Hold a 190 g scanning lidar at the height of a slot in the front of a mobile robot. All distances are ahead of the robot's centre axis or above the floor.

The lidar is 70 mm across. Its base must sit level at 204 up, centred 228 ahead, and it is held by four M3 screws from below on a 44 mm square. The chassis plate's underside is 70 up, with two M4 threads 169 ahead and 25 to each side. The plate has an opening 170 wide, from 182 to 278 ahead. The lidar must come out downwards through it for service, with the robot otherwise complete.

The scan must stay level to a tenth of a degree with the robot standing. Indoors, dry. We build 200 robots a year with one lidar each.

Since the lidar leaves downwards, its bracket has to bolt on from below and pass the opening with it. That gives a Z: a foot under the chassis plate, a leg up through the opening and a shelf at 203, 1 mm under the lidar's base.

It is laser cut and bent from 3 mm 5052 aluminium, 72 mm wide. The sensor's 1.9 N acts 40 mm from the middle of a leg about 133 mm tall, which tilts it by some 0.05°, inside the tenth allowed.

The bends are not. A press brake holds each to about half a degree, so the two can put the shelf out by 1°, ten times what the level allows. The lidar therefore stands on shim washers, one stack round each M3 screw, chosen in steps of 0.1 mm with the foot bolted under a level plate and the lidar in place. Over the 44 mm between screws 1° takes 0.8 mm, and such steps leave 0.07° at most about each axis, or 0.09° with both together, sag included. The shelf's top at 203 leaves 1 mm for a middling stack, so the stacks run from 0.6 to 1.4 mm. Through the thickest, an M3 x 8 screw still enters the lidar by 3.6 mm.

The leg's rear face is 186 ahead, 4 mm clear of the opening's edge.  The foot has two 4.5 mm holes and the shelf four of 3.4 mm, so all six screws are driven upwards. The free corners are rounded to 6 mm.

The part in build123d (millimetres):

```python
"""Lidar bracket."""

from build123d import *

SKIRT_Z = 70
SLIT_Z = 234
BRACKET_T = 3
LIDAR_Y, LIDAR_SCAN, LIDAR_HOLES = -228, 30, (44, 44)


def grid(width, height, x=0, y=0):
    return [(x + i * width / 2, y + j * height / 2) for i in (-1, 1) for j in (-1, 1)]


def drill(places, d, depth, mode=Mode.SUBTRACT):
    """Round holes down the -z of each place."""
    add([place * Solid.make_cylinder(d / 2, depth, Plane.XY.offset(-depth)) for place in places], mode=mode)


CLEAR = {3: 3.4, 4: 4.5, 5: 5.5, 6: 6.6, 8: 9}


def bent(points, t, r):
    """The section of a bent sheet: points run along one face, the sheet lies to their left, r is the inside radius."""
    points = [Vector(p) for p in points]
    ways = [(b - a).normalized() for a, b in zip(points, points[1:])]
    left = [Vector(-w.Y, w.X) for w in ways]
    other = [p + (a + b) * (t / (1 + a.dot(b))) for p, a, b in zip(points, left[:1] + left, left + left[-1:])]
    face = Face(Wire.make_polygon(points + other[::-1]))
    for k, (a, b) in enumerate(zip(ways, ways[1:]), 1):
        for corner, radius in zip((points[k], other[k]), (r + t, r) if a.cross(b).Z > 0 else (r, r + t)):
            face = face.fillet_2d(radius, [face.vertices().sort_by_distance(corner)[0]])
    return face


def spots(points, z=0.0):
    return [Pos(x, y, z) for x, y in points]


LIDAR_FOOT_Y = -186
LIDAR_BOLTS = [(x, LIDAR_FOOT_Y + 17) for x in (-25, 25)]
LIDAR_Z = SLIT_Z - LIDAR_SCAN
LIDAR_SHIM = 1  # a middling stack of shim washers round each M3 screw; they level the lidar
SHELF_Z = LIDAR_Z - LIDAR_SHIM

t = BRACKET_T
with BuildPart() as bracket:
    extrude(Plane.YZ * bent([(LIDAR_Y - 34, SHELF_Z - t), (LIDAR_FOOT_Y - t, SHELF_Z - t), (LIDAR_FOOT_Y - t, SKIRT_Z - t),
                             (LIDAR_FOOT_Y + 28, SKIRT_Z - t)], t, t), amount=36, both=True)
    ends = bracket.edges().filter_by(Axis.Z).group_by(Axis.Y)
    fillet(ends[0] + ends[-1], 6)
    drill(spots(LIDAR_BOLTS, SKIRT_Z), CLEAR[4], t)
    drill(spots(grid(*LIDAR_HOLES, 0, LIDAR_Y), SHELF_Z), CLEAR[3], t)

result = bracket.part
```
